Between a robot's roll and bend axes sits one link, and that is your part. Take the crossing of the two axes as origin, x forward along roll, y left along bend; mm.

It bolts to the roll reducer at x -195 and carries the bend reducer at y 60. Each has a 78 pilot and nine M10 on a 102 circle. On the right a bearing sleeve, 55 across, sits from y -56 to -31. Inside, a bevel gear 76 across on the roll axis runs in two bearings, 47 outside, x -64 to -50, and goes in from the front. Its 35 shank reaches back to x -158. A second gear of that size enters from the left.

The next link forks round yours and bends ±130°. Between y -58 and 38 it has a boss 70 across, 104 from the bend axis. From 137 before that axis, its front end is 166 high. Peak torque is 2,100 N m on either axis. For setting zero, a 6 mm gauge pin parallel to each axis joins your part to the roll reducer's flange at y -88, z 0, and to the fork's right arm at x -74, z 18. The gears run in grease. 400 a year.

The boss that swings round the part decides its outline. The nose may reach 104 - 35 = 69 mm from the bend axis. With its face at x 48 and a radius of 46 it reaches 66.5. Bent to 130°, the boss comes down over the neck, so the neck is only 78 mm high there, which leaves over 5 mm. It is 106 mm wide, since the fork's arms pass outside it. At 130° the fork's front end also passes the rear flange, which slopes to clear it by over 3 mm.

Ductile iron, sand cast round one core, makes this in one closed piece that holds grease. Four sides are then milled for the two reducers, the sleeve and the gears.

The thinnest ring that carries the torque, at the rear of the gear room, is 92 mm outside and 78.5 inside. 2,100 N m give about 60 MPa there, which the iron bears easily. An 80 mm cap closes the front opening, through which the gear goes in. Two threaded outlets underneath let old grease out.

The model, in build123d:

```python
"""Wrist base."""

import math
from collections import namedtuple
from functools import cache
from types import SimpleNamespace as Sizes
from build123d import *

STOCK = 3  # machining stock on castings
LEAD = 0.5  # lead-in chamfer
FLOAT = 0.03
PITCH = {3: 0.5, 4: 0.7, 5: 0.8, 6: 1, 8: 1.25, 10: 1.5, 12: 1.75, 16: 2, 20: 2.5}
RV1 = Sizes(length=140, stack=122, body=350, flange=400, flange_z=(85, 110), screw=12, pcd=376, screws=[45, 60, 75, 165, *range(195, 360, 15)], out=296, race=14,
            pilot=130, hole=100, crank=40, gears=(1.5, 78, 65), planets=(124, 140), pins=60, bolt=16, bolt_r=112, bolts=(-21, -7, 7, 21), through=True)
RV2 = Sizes(length=130, stack=114, body=360, flange=420, flange_z=(80, 104), screw=12, pcd=392, screws=range(9, 360, 18), out=304, race=14,
            pilot=90, hole=60, crank=48, gears=(2, 18, 60), planets=(6, 22), pins=60, bolt=16, bolt_r=118, bolts=(-22.5, -7.5, 7.5, 22.5), through=False)
RV3 = Sizes(length=120, stack=104, body=292, flange=356, flange_z=(51, 80), screw=12, pcd=330, screws=[11.25 + 22.5 * k for k in range(16)], out=246, race=12,
            pilot=90, hole=50, crank=40, gears=(1.5, 18, 60), planets=(6, 22), pins=60, bolt=12, bolt_r=95, bolts=(-27, -13.5, 0, 13.5, 27), through=False)
RV4 = Sizes(length=76, stack=64, body=160, flange=192, flange_z=(30, 50), screw=8, pcd=176, screws=range(15, 360, 30), out=132, race=7,
            pilot=78, hole=42, crank=22, gears=(1, 36, 48), planets=(66, 76), pins=60, bolt=10, bolt_r=51, bolts=(-20, 0, 20), through=True)  # roll and bend
RV6 = Sizes(length=60, stack=50, body=136, flange=162, flange_z=(14, 42), screw=6, pcd=149, screws=range(15, 360, 30), out=116, race=5,
            pilot=60, hole=32, crank=18, gears=(1, 23, 46), planets=(52, 60), pins=40, bolt=8, bolt_r=49, bolts=(-18, 0, 18), through=False)
for unit in (RV1, RV2, RV3, RV4, RV6):
    unit.sun, unit.planet = (unit.gears[0] * teeth for teeth in unit.gears[1:])
    unit.crank_r, unit.ratio = (unit.sun + unit.planet) / 2, round(1 + unit.pins * unit.planet / unit.sun)
    unit.sweep = unit.sun + 2 * unit.planet + 2 * unit.gears[0]  # the circle that the planets' tips sweep
DOWELS = (0, 180)
TWIST_ZERO = 240
GREASE_PORT = (10, 1)
BEND_ZERO = (-74, 18)
ROLL_FACE = -195
NOSE_X = 48
BEND_FACE = 60
JOURNAL_Y = -56
WAY = {"+X": (1, 0, 0), "-X": (-1, 0, 0), "+Y": (0, 1, 0), "-Y": (0, -1, 0), "+Z": (0, 0, 1), "-Z": (0, 0, -1)}
CUT = Mode.SUBTRACT


def facing(up, at=(0, 0, 0)):
    """A plane through a point, with its z along one of the six ways."""
    return Plane(tuple(at), (0, 1, 0) if "X" in up else (1, 0, 0), WAY[up])


def on(up, at=(0, 0, 0), spin=0):
    """The place of a round piece whose z points that way."""
    return facing(up, at).location * Rot(0, 0, spin)


def polar(r, angle):
    return r * math.cos(math.radians(angle)), r * math.sin(math.radians(angle))


def circle_of(place, pcd, angles, z=0):
    """The points of a bolt circle."""
    return [(place * Pos(*polar(pcd / 2, a), z)).position for a in angles]


def oblong(x0, x1, y0, y1, r=0):
    return [(x0, y0, r), (x1, y0, r), (x1, y1, r), (x0, y1, r)]


def outline(points):
    """A sketch through corners (x, y) or (x, y, radius)."""
    if sum(a[0] * b[1] - a[1] * b[0] for a, b in zip(points, [*points[1:], points[0]])) < 0:
        points = points[::-1]
    corners = []
    for k, p in enumerate(points):
        here, r = Vector(*p[:2]), p[2] if len(p) > 2 else 0
        if not r:
            corners.append([here])
            continue
        u, v = ((Vector(*points[j % len(points)][:2]) - here).normalized() for j in (k - 1, k + 1))
        half = math.acos(u.dot(v)) / 2
        corners.append([here + u * (r / math.tan(half)), here + (u + v).normalized() * (r / math.sin(half) - r), here + v * (r / math.tan(half))])
    edges = []
    for a, b in zip(corners, corners[1:] + corners[:1]):
        edges += [Edge.make_three_point_arc(*a)] if len(a) == 3 else []
        edges += [Edge.make_line(a[-1], b[0])] if (a[-1] - b[0]).length > 1e-6 else []
    return Face(Wire(edges))


def prism(points, z0, z1, plane=Plane.XY, draft=0, mode=Mode.ADD):
    """Extrudes an outline from z0 to z1 of a plane; with draft it narrows toward z1."""
    face = plane.offset(z0) * outline(points)
    return extrude(face if z1 > z0 else -face, abs(z1 - z0), taper=draft, mode=mode)


def spun(profile, plane=Plane.XY, mode=Mode.ADD):
    """Revolves a profile of (radius, z) about a plane's z."""
    return revolve(plane * (Plane.XZ * outline(profile)), Axis(plane.origin, plane.z_dir), mode=mode)


def rod(d, z0, z1, x=0, y=0):
    return Solid.make_cylinder(d / 2, z1 - z0, Plane((x, y, z0)))


Flat = namedtuple("Flat", "name up at size stock", defaults=[STOCK])  # a face, size about at
Seat = namedtuple("Seat", "name up at d height rough fit boss", defaults=[0, False, 0])  # at: its floor; rough: the hole before; boss: a spigot that stays
Holes = namedtuple("Holes", "name up at d depth kind above", defaults=["drill", 0])  # kind: drill, tap, ream, spot or sink; above: metal over the mouth
Slot = namedtuple("Slot", "name up at to width depth")  # a keyway with round ends


def thread(size):
    """Diameter and pitch of a thread that is given by its diameter, or by both."""
    return size if isinstance(size, tuple) else (size, PITCH[size])


def drilled(holes):
    """Diameter and full depth of the drill that comes first."""
    if holes.kind == "tap":
        d, pitch = thread(holes.d)
        return round(d - pitch + 0.01, 1), holes.depth + 2.5 * pitch
    return (holes.d - (0.2 if holes.d <= 13 else 0.5), holes.depth + 2) if holes.kind == "ream" else (holes.d, holes.depth)


def cutters(f):
    """What a feature takes away."""
    def round_(points, at):
        return facing(f.up, at) * Solid.revolve(Plane.XZ * outline(points), 360, Axis.Z)

    if isinstance(f, Flat):
        return [facing(f.up, f.at) * Solid.make_box(*f.size, f.stock + 1, Plane((-f.size[0] / 2, -f.size[1] / 2, 0)))]
    if isinstance(f, Seat):
        r, h, b = f.d / 2, f.height, f.boss / 2
        wall = [(r, h - LEAD), (r + LEAD, h), (r + LEAD, h + 0.2)] if f.fit and not b else [(r, h + 0.2)]
        middle = [(b - LEAD - 0.2, h + 0.2), (b, h - LEAD)] if b else [(0, h + 0.2)]
        return [round_([(b, 0), (r, 0), *wall, *middle], f.at)]
    if isinstance(f, Slot):
        a, b = Vector(f.at), Vector(f.to)
        half = ((b - a).length + f.width) / 2
        face = Plane((a + b) / 2, b - a, WAY[f.up]) * outline(oblong(-half, half, -f.width / 2, f.width / 2, f.width / 2))
        return [Solid.extrude(face.moved(Pos(Vector(WAY[f.up]))), Vector(WAY[f.up]) * -(f.depth + 1))]
    d, depth = drilled(f)
    r, top = (thread(f.d)[0] if f.kind == "tap" else f.d) / 2, f.above + 0.2
    neck = [(r, -f.depth), (d / 2, -f.depth)] if depth > f.depth else []
    tip = 0 if f.kind == "spot" else d / 2 * math.tan(math.radians(31 if f.kind == "sink" else 20))
    return [round_([(0, top), (r, top), *neck, (d / 2, -depth), (0, -depth - tip)], at) for at in f.at]


def machine(features):
    for feature in features:
        add(cutters(feature), mode=CUT, clean=False)


def carrier_bolts(rv, place=Pos(), z=0):
    """Three groups, one on each post between the crankshafts."""
    return circle_of(place, 2 * rv.bolt_r, [post + a for post in (60, 180, 300) for a in rv.bolts], z)


def zero_hole(up, at, depth=7):
    """Each joint has one on either link, parallel to its axis. At zero the two are in line, and one gauge pin 6 x 100 enters both while the encoder is set."""
    return Holes("zero hole", up, [at], 6, depth, "ream", 1)


def case_pins(rv, place=Pos(), z=0):
    return circle_of(place, rv.pcd, DOWELS if rv is RV4 else [TWIST_ZERO], z)


RV4_AT = on("-X", (ROLL_FACE, 0, 0))
RV5_AT = on("+Y", (0, BEND_FACE, 0))
SLEEVE_SEAT = 55
ROLL_ZERO = case_pins(RV4, RV4_AT)[1]  # its mate is the free pin hole in the reducer's flange
WRIST_OUTLETS = [(ROLL_FACE + 55, 0, -39), (20, 0, -46)]
WRIST_BASE_CUTS = [
    Seat("roll face", "-X", (ROLL_FACE, 0, 0), RV4.flange + 14, STOCK, 36),
    Seat("roll pilot", "-X", (ROLL_FACE + 5, 0, 0), RV4.pilot, 5, 36, True),
    Holes("roll bolts", "-X", carrier_bolts(RV4, RV4_AT), RV4.bolt, 20, "tap"),
    Seat("bend face", "+Y", (0, BEND_FACE, 0), 140, STOCK, 68),
    Seat("bend pilot", "+Y", (0, 20, 0), RV4.pilot, BEND_FACE - 20, 68, True),
    Holes("bend bolts", "+Y", carrier_bolts(RV4, RV5_AT), RV4.bolt, 20, "tap"),
    Seat("journal face", "-Y", (0, JOURNAL_Y, 0), 100, STOCK, 44),
    Seat("sleeve seat", "-Y", (0, -22, 0), SLEEVE_SEAT, -22 - JOURNAL_Y, 44, True),
    Seat("nose face", "+X", (NOSE_X, 0, 0), 98, 20, 68),
    Seat("nose cap seat", "+X", (NOSE_X - 8, 0, 0), 80, 8, 68, True),
    Seat("pinion room", "+X", (-42, 0, 0), 78.5, NOSE_X + 34, 68),
    Seat("pinion bearings", "+X", (-64, 0, 0), 47 + FLOAT, 18, 38, True),
    Holes("inner ring relief", "+X", [(-70, 0, 0)], 43, 0, "spot", 6),
    Holes("grease outlets", "-Z", WRIST_OUTLETS, GREASE_PORT, 19, "tap"),
    zero_hole("-X", ROLL_ZERO, 16),
    zero_hole("-Y", (BEND_ZERO[0], -52.5, BEND_ZERO[1]), 12),
]


@cache
def wrist_base_room():
    """The cored room for the bevel gears."""
    with BuildPart() as p:
        spun([(0, ROLL_FACE - STOCK), (22, ROLL_FACE - STOCK), (22, -80), (20, -72), (20, -46), (36.5, -46, 4), (36.5, 70), (0, 70)], facing("+X"))
        add([facing("+Y") * rod(72, 0, BEND_FACE + STOCK), facing("-Y") * rod(48, 0, STOCK - JOURNAL_Y)])
    return p.part


@cache
def wrist_base_casting():
    room = wrist_base_room()
    with BuildPart() as p:
        spun([(0, ROLL_FACE - STOCK), (76, ROLL_FACE - STOCK), (75, ROLL_FACE + 19, 4), (60, ROLL_FACE + 32, 6), (30, ROLL_FACE + 34), (30, -56), (46, -44, 8), (46, NOSE_X + STOCK), (0, NOSE_X + STOCK)], facing("+X"))
        prism([(-53, 0), (-51, -39, 22), (51, -39, 22), (53, 0), (51, 39, 22), (-51, 39, 22)], ROLL_FACE + 20, -10, Plane.YZ)
        prism([(-66, -13), (-66, 13), (ROLL_ZERO.Y - 8, 8, 7), (ROLL_ZERO.Y - 8.5, 0), (ROLL_ZERO.Y - 8, -8, 7)], ROLL_FACE - STOCK, ROLL_FACE + 14, Plane.YZ)  # for the zero hole
        spun([(0, JOURNAL_Y - STOCK), (44, JOURNAL_Y - STOCK), (48, 26, 5), (65, 31, 4), (66, BEND_FACE + STOCK), (0, BEND_FACE + STOCK)], facing("+Y"))
        add(room, mode=CUT)
    return p.part


blank = wrist_base_casting()
features = WRIST_BASE_CUTS
placed = ()

with BuildPart() as p:
    add(blank)
    machine(features)
    for place, holes in placed:
        add([place * hole for hole in cutters(holes)], mode=CUT, clean=False)

result = p.part
```
